- Joins the two cast ends of a robot forearm into one stiff link, and covers the leads inside.
- Each casting has a spigot, Ø79.8 and 20 mm long, behind a flat shoulder. The shoulders face each other 122.5 mm apart.
- Beside the shoulders the castings are Ø85 outside, and the surface should run through without a step.
- In each spigot a 3 mm pin stands out to a radius of 40.9 mm, 10 mm from the shoulder. The two pins must end up in line, because they set the wrist axis parallel to the elbow axis.
- The joints are epoxy bonded, with a glue line of 0.1 mm.
- Bending up to 107 N m; knocks from outside.
- 300 a year.

Glue line and flush surface give a bore of 80 mm and an outside of 85 mm, so the wall is 2.5 mm. That is enough: the section modulus is about 13,000 mm³, and 107 N m gives 8 MPa.

The tube is 6061-T6, turned from tube stock and cut to 122.5 mm so that it meets both shoulders. The ends have 0.5 mm chamfers.

The pins could run in two short slots, but those would have to be lined up with each other. One keyway broached from end to end is straight by its making. It is 3.1 mm wide, which leaves a 3 mm pin 0.1 mm of play, and reaches a radius of 41.1 mm, 0.2 mm past the pin. Under it 1.4 mm of wall remains, so nothing shows outside. Only the outside is painted; the bore stays bare for the epoxy.

The part in CadQuery (millimetres):

```python
"""Forearm tube."""

import cadquery as cq

FOREARM = 240
WRIST_OFFSET = 102  # J4 to J5 sideways, and J5 to J6
SEAM = 3
LEAD = 0.5  # lead-in of pilots and seats

OD = 87
CROSS = 53
NECK = WRIST_OFFSET - CROSS
NECK_OD = OD - 2
NECK_FACE = NECK - SEAM / 2
ELBOW_X = 70
TUBE_LENGTH = FOREARM - ELBOW_X - NECK_FACE
TUBE_BORE = 80
KEYWAY = 3.1
KEYWAY_DEPTH = 1.1

tube = (
    cq.Workplane("XY")
    .circle(NECK_OD / 2)
    .circle(TUBE_BORE / 2)
    .extrude(TUBE_LENGTH)
    .faces("<Z or >Z")
    .edges()
    .chamfer(LEAD)
)
keyway = cq.Workplane("XY").box(
    TUBE_BORE / 2 + KEYWAY_DEPTH, KEYWAY, TUBE_LENGTH, centered=(False, True, False)
)

result = tube.cut(keyway)
```
